- Carries a breaker pole's full current, 100 A, round an oil dashpot and magnetises its trip magnet. The magnet needs 650 ampere-turns at 130 A.
- Datum: the dashpot's axis and the upper face of the copper load strap.
- Inside: an insulating sleeve of 10.1 mm outside diameter.
- Outside: the magnet frame's cheeks, 21.5 mm apart. Above: the armature, 31.8 mm over the strap.
- One end joins the strap, which is 18.4 mm wide and begins 5.4 mm from the axis on the load side. A threaded collar on its upper face, 7 mm across and 1 mm high, stands 12.5 mm from the axis on the load side and 3.5 mm to the side away from the braid. From 11.3 mm out on the load side, the case's walls stand 9.5 mm to each side of the axis.
- The other end takes a copper braid 11 mm below the strap's face, 10.5 mm from the axis on the line side and 7.5 mm to one side. On that side the magnet frame's base plate ends 7 mm from the axis. The case floor lies 18.5 mm below the strap's face.
- At most 4 W lost at 100 A, reckoned at 20 °C.
- Turns must not touch bare.
- 200,000 a year.

650 ampere-turns at 130 A means five turns, and they must carry 100 A without much heat.

- **Wire:** 4.5 mm round copper, 15.9 mm². About 0.3 m of it has 0.33 mΩ at 20 °C, so it loses 100² × 0.00033 = 3.3 W.
- **Winding:** 10.5 mm inside and 19.5 mm outside, which leaves 0.2 mm to the sleeve and 1 mm to each cheek. At 4.7 mm pitch it stands 28.2 mm high. A sixth turn would need 32.9 mm and hit the armature.
- **Strap end:** pressed flat to 7.5 × 2.1 mm over 6.5 mm, which keeps the copper section and gives about 49 mm² of braze. This lead is turned 15° inward, which keeps it within the strap's edge; straight, it would overhang by 2.05 mm. It clears the strap's threaded collar by 0.4 mm. Pressed wider, to 8.8 × 1.8 mm, it would run 0.26 mm into the collar and couldn't lie flat. Turning the wider end less would run it into the case's wall.
- **Braid end:** it runs out on the winding's own slope, 1 mm up in 10, bends down on a 5 mm radius and passes the frame's base plate with 1.25 mm to spare. Level, it would bite 0.08 mm into the turn below, which is still climbing; that could short a turn. The slope keeps the 0.2 mm gap between turns. The bend's top stands 28.7 mm over the strap, 3 mm under the armature.

Winding on a mandrel makes coil and leads from one length, with no joint inside the magnet. Varnish insulates the turns, and the ends stay bare for joining.

CAD program (CadQuery, mm):

```python
"""Coil. About the dashpot's axis, with the wire's middle on z = 0 where the winding starts, 2.25 mm above the load strap's upper face. The first lead runs from there. That lead is pressed flat to lap the load strap."""

import cadquery as cq

WIRE, COIL_R, COIL_PITCH, TURNS, LEAD_R = 4.5, 7.5, 4.7, 5, 5
COIL_LEADS, LEAD_FLAT, LEAD_ANGLE = (13, 5.5, 35.5), 6.5, 15
FLAT_W, FLAT_T = 7.5, 2.1  # any wider, it would near the strap's threaded collar

first, out, down = COIL_LEADS
top = (TURNS + LEAD_ANGLE / 360) * COIL_PITCH

flat = (
    cq.Workplane("XZ", origin=(0, LEAD_FLAT - first, 0))
    .moveTo(COIL_R, (FLAT_T - WIRE) / 2)
    .rect(FLAT_W, FLAT_T)
    .extrude(LEAD_FLAT)
)
neck = (
    cq.Workplane("XZ")
    .moveTo(COIL_R, 0)
    .circle(WIRE / 2)
    .workplane(offset=1)
    .moveTo(COIL_R, 0)
    .circle(WIRE / 2)
    .workplane(offset=first - LEAD_FLAT - 1)
    .moveTo(COIL_R, (FLAT_T - WIRE) / 2)
    .rect(FLAT_W, FLAT_T)
    .loft(ruled=True)
)
turns = (
    cq.Workplane("XZ")
    .moveTo(COIL_R, 0)
    .circle(WIRE / 2)
    .sweep(cq.Wire.makeHelix(COIL_PITCH, top, COIL_R), isFrenet=True)
)

level = 0.5  # straight before the bend
slope = out - level
rise = slope / 10  # the winding's own slope keeps this lead off the turn below
run_path = cq.Workplane("YZ", origin=(COIL_R, 0, top)).lineTo(slope, rise)
run = (
    cq.Workplane("XZ", origin=(COIL_R, 0, top))
    .circle(WIRE / 2 - 0.01)  # drawn a hair thin, so that no edges coincide in the union
    .sweep(run_path)
)
lead_path = (
    cq.Workplane("YZ", origin=(COIL_R, slope, top + rise))
    .hLine(level)
    .tangentArcPoint((LEAD_R, -LEAD_R))
    .vLine(-down - rise)
)
lead = (
    cq.Workplane("XZ", origin=(COIL_R, slope, top + rise))
    .circle(WIRE / 2)
    .sweep(lead_path)
)

coil = (
    flat.union(neck)
    .union(turns)
    .rotate((0, 0, 0), (0, 0, 1), -LEAD_ANGLE)
    .union(run)
    .union(lead)
)

result = coil
```
